This is the outer length of a drone's folding arm, between hinge and motor. Datum: the motor axis (z, up) where it crosses the arm's axis (x, outward).

- Hinge socket, bonded: 50.15 mm bore, from x = -577 to -517. Two M6 locating screws at x = -553, on a diameter turned 9 degrees about x, the upper one toward +y.
- Motor clamp: 50 mm bore, from x = -134 to -64. One M6 locating screw from above at x = -102.
- A controller on top sends three lead spouts down into the arm, centred at (x, y), length by width: (-232, 0) 28 x 27; (-202, -4.5) 16 x 15; (-165, -2) 46 x 20 mm. Corner radii 10, 7 and 9.
- Leads and a hose run inside; they need a 42 mm passage. Two rubber grommets, at x = -303 and -76, seal round them and are made for a 45 mm bore.
- Load: 540 N upward at the motor, 330 N in steady flight.
- Outdoors, with corrosive spray.
- 8,000 a year.

Both ends want a 50 mm round and the grommets a 45 mm bore, which also clears the leads' 42 mm, so this is a plain tube: drawn 6061-T6, 50 x 2.5 mm, sawn to 513 mm and anodised. It weighs about 0.5 kg.

Bending is greatest at the hinge socket's mouth: 540 N x 517 mm = 279 N m, over 4,220 mm3, gives 66 MPa. The other place to watch is the inner edge of the widest port. There 540 x 246 = 133 N m acts on a section that has lost 27 mm of its top, for about 58 MPa before the corners concentrate it. The three ports are therefore separate and only as large as their spouts, with bridges of tube between them and round corners. One long slot would cut the bridges away.

The ports are routed. The 6.2 mm screw holes are drilled in a jig, which sets the 9 degrees between hinge and motor.

CAD program (CadQuery, mm):

```python
"""Left outer tube."""

import math
import cadquery as cq

ARM_L, FOLD_AT = 886, 275
MOTOR_ROLL = 9  # about the arm: each rotor's thrust helps its yaw torque
TUBE_D = 50
OUTER_WALL = 2.5
SOCKET_DEPTH = 60
HINGE_END = 94
HINGE_SCREW_X = 58
TUBE_END = -64
MOUNT_LOCATOR = -102
ESC_X = -203
ESC_PHASE_Y = 4.5
ESC_PORTS = [(-29, 0, (28, 27), 10), (1, -ESC_PHASE_Y, (16, 15), 7), (38, -2, (46, 20), 9)]  # wire ways through the tube: x from ESC_X, y, size, corner radius
SIDES = (-1, 1)

OUTER_SPAN = (FOLD_AT + HINGE_END - SOCKET_DEPTH - ARM_L, TUBE_END)  # from the motor

roll = math.radians(-MOTOR_ROLL)
d = TUBE_D
wall = OUTER_WALL
span = OUTER_SPAN

tube = (
    cq.Workplane("YZ", origin=(span[0], 0, 0))
    .circle(d / 2)
    .circle(d / 2 - wall)
    .extrude(span[1] - span[0])
)

for s in SIDES:
    at = (
        FOLD_AT + HINGE_SCREW_X - ARM_L,
        round(-s * d / 2 * math.sin(roll), 3),
        round(s * d / 2 * math.cos(roll), 3),
    )
    way = (0, round(s * math.sin(roll), 6), round(-s * math.cos(roll), 6))
    clocking_hole = cq.Workplane(cq.Plane(origin=at, xDir=(1, 0, 0), normal=way)).circle(6.2 / 2).extrude(4)
    tube = tube.cut(clocking_hole)

tube = tube.cut(cq.Workplane("XY", origin=(MOUNT_LOCATOR, 0, 0)).circle(6.2 / 2).extrude(d))

for x, y, size, r in ESC_PORTS:
    port = (
        cq.Workplane("XY", origin=(ESC_X + x, y, 0))
        .rect(*size)
        .extrude(d)
        .edges("|Z")
        .fillet(r - 0.01)
    )
    tube = tube.cut(port)

result = tube
```
